In a spring-applied holding brake this body carries the coil's flux, houses the springs and supports the other brake parts; the motor maker needs 20,000 a year. From the shaft axis, with the terminals at 90°: a bracket in front centres it in a 51.2 mm seat and holds it with three M2.5 screws on a 45 mm circle at 30°, 150° and 270°, while behind it a 51 mm steel armature moves 0.1 mm and three spacers are clamped by M2.5 screws on the same circle at 90°, 210° and 330°. It takes a wound bobbin, 26.2 mm inside, 38.8 mm outside and 11.6 mm long, whose 5.2 × 2.6 mm terminal post leaves through the front at 16.25 mm radius, and six springs 4 mm across that work at 12.1 mm length. A 14 mm shaft turns through it; the pull must reach about 240 N, and the brake can pass 2.8 N·m.

Flux decides the sections. The inner pole, 16.5 to 26 mm across, has 317 mm² of face. At about 1.2 T there, the two poles together pull some 250 N. The floor behind the coil is 4 mm thick, which gives π × 26 × 4 = 327 mm² where the flux turns, so it is no narrower than the pole, even beside the post's hole.

The body is pressed from iron powder and sintered, because the press forms the annular coil room, 26 to 39 mm across and 12 mm deep, without turning. Both faces are ground, since they set how evenly the small gap closes.

The outer wall is 6 mm thick. Six 4.2 mm spring pockets, 12 mm deep, leave 0.9 mm on either side. The pockets stand every 60°, and the M2.5 threads lie midway between them, from the rear for the spacers and from the front for the bracket. A 6 mm hole in the floor passes the terminal post.

The model, in build123d:

```python
"""Brake magnet."""

import math
from build123d import *

PITCH = {2: 0.4, 2.5: 0.45, 3: 0.5}  # ISO coarse threads
DRILL_POINT = 140
BRAKE_D, BRAKE_BORE, BRAKE_L, BRAKE_PCD = 51, 16.5, 16, 45
COIL_ROOM = (26, 39, 12)  # inner and outer diameter, depth
SPRINGS, SPRING_POCKET, SPRING_DEPTH = 6, 4.2, 12
BRAKE_TAP, BRAKE_LEAD_HOLE = 6.5, 6
BRAKE_LEAD_R = (COIL_ROOM[0] + COIL_ROOM[1]) / 4


def polar(radius, angle):
    return radius * math.cos(math.radians(angle)), radius * math.sin(math.radians(angle))


def circle_of(radius, count, start=0):
    return [polar(radius, start + 360 * k / count) for k in range(count)]


def slope(angle):
    return math.tan(math.radians(angle))


SPRING_POCKETS = circle_of(BRAKE_PCD / 2, SPRINGS)
SPACERS = circle_of(BRAKE_PCD / 2, 3, 90)
BRAKE_SCREWS = circle_of(BRAKE_PCD / 2, 3, 30)


def half_section(points):
    """A closed outline of (radius, z) points, to be revolved about z."""
    with BuildSketch(Plane.XZ) as section:
        Polygon(*points, align=None)
    return section.sketch


def drill_tip(d):
    return d / 2 / slope(DRILL_POINT / 2)


def drilled_depth(size, thread):
    """Depth of the full tap drill under a blind thread."""
    return thread + 3 * PITCH[size]


def tapped_hole(size, thread):
    """A blind tapped hole that goes down from z = 0."""
    core, depth = size - PITCH[size], drilled_depth(size, thread)
    with BuildPart() as hole:
        revolve(half_section([(0, 0), (size / 2, 0), (size / 2, -thread), (core / 2, -thread), (core / 2, -depth), (0, -depth - drill_tip(core))]), Axis.Z)
    return hole.part


def from_front(points, z):
    """Places for holes that enter a front face at z."""
    return [Location((x, y, z), (180, 0, 0)) for x, y in points]


def from_rear(points, z):
    return [Location((x, y, z)) for x, y in points]


UP = (Align.CENTER, Align.CENTER, Align.MIN)
DOWN = (Align.CENTER, Align.CENTER, Align.MAX)


def magnet_compact(stock=0):
    """The brake's magnet body as pressed; stock is left on both faces for grinding."""
    inner, outer, floor = COIL_ROOM[0] / 2, COIL_ROOM[1] / 2, BRAKE_L - COIL_ROOM[2]
    bore, rim, top = BRAKE_BORE / 2, BRAKE_D / 2, BRAKE_L + stock
    with BuildPart() as body:
        revolve(half_section([(bore, -stock), (rim - 0.5 + stock, -stock), (rim - 0.2, 0.3), (rim, 0.3), (rim, top), (outer, top), (outer, floor), (inner, floor), (inner, top), (bore, top)]), Axis.Z)
    return body.part


with BuildPart() as body:
    add(magnet_compact())
    with Locations(*from_rear(SPRING_POCKETS, BRAKE_L)):
        Cylinder(SPRING_POCKET / 2, SPRING_DEPTH, align=DOWN, mode=Mode.SUBTRACT)
    with Locations(*from_rear(SPACERS, BRAKE_L), *from_front(BRAKE_SCREWS, 0)):
        add(tapped_hole(2.5, BRAKE_TAP), mode=Mode.SUBTRACT)
    with Locations((0, BRAKE_LEAD_R)):
        Cylinder(BRAKE_LEAD_HOLE / 2, BRAKE_L, align=UP, mode=Mode.SUBTRACT)

result = body.part
```
